Each end stop of a carriage on a measuring machine straddles the ball screw and needs two soft pads, one above and one below the screw. Design one pad that serves in all four places.

Sizes are from the screw's axis:
- The stop block has a 20 mm wide slot for the 16 mm screw and reaches 27 mm up and down.
- At one end the ball nut's flange arrives, 48 mm in diameter. Four M5 screw heads, 8.5 mm in diameter, stand 5 mm out of it, at 13.4 mm up or down and 13.4 mm to the front or rear.
- At the other end a flat bracket arrives, with a 28 mm bore around the screw.
- The motor pushes with up to 1,050 N; the carriage weighs about 20 kg and runs at 200 mm/s.
- The metal parts must not meet. The block is 18 mm long and can be set to suit pads up to 10 mm thick; at the flange end the screw's bearing stands close behind it.
- Greasy surroundings; 480 a year.

The screw heads shape this pad. They leave 2 × (13.4 − 4.25) = 18.3 mm between them, so the pad is 16 mm wide there and passes with just over 1 mm at each side. Radially it runs from the slot's edge at 10 mm out to 24 mm, the flange's rim, which makes 14 mm.

The thickness is 10 mm. The heads stand 5 mm proud, so the rubber can give 5 mm before steel meets the block.

The bracket end has the higher pressure, because the 28 mm bore takes away about 50 mm² of each pad's 224. There it is 1,050/(2 × 173) = 3.0 MPa, but the rubber has 10 mm to give.

The flange end decides, with only 5 mm. Over that way the pads must take up the carriage's ½ × 20 × 0.2² = 0.4 J and the motor's 1,050 × 0.005 = 5.3 J, together 5.7 J. Squashed to half its thickness, rubber stores about E × 1.25/6 per mm³, and the flange covers 2 × 217 × 10 = 4,340 mm³. NBR of 70 Shore A (E about 5.5 MPa) stores 5.0 J, so the heads could strike the block. 80 Shore A (about 9 MPa) stores 8.1 J, which also leaves room for the spin of screw and motor, so the pad must be ordered in 80 Shore A. The squash under full thrust is to be tested, at the flange end and with the carriage arriving at 200 mm/s.

NBR stands the screw's grease. Being a plain block with no front or back, the pad fits all four places and is cut by water jet from 10 mm sheet.

CAD program (FreeCAD, mm):

```python
"""X stop pad. X runs from the struck face to the block, Y outward from the screw's axis, Z to the front; the screw's axis lies at Y = 0, Z = 25."""

import FreeCAD as App
import Part
from FreeCAD import Vector

BS16_CENTRE = 25
X_STOP_PAD_HIGH, X_STOP_PAD_T = 16, 10  # sized for the motors' peak thrust
X_PAD = (10, 24)

piece = Part.makeBox(
    X_STOP_PAD_T,
    X_PAD[1] - X_PAD[0],
    X_STOP_PAD_HIGH,
    Vector(0, X_PAD[0], BS16_CENTRE - X_STOP_PAD_HIGH / 2),
)

result = piece
Part.show(result)
```
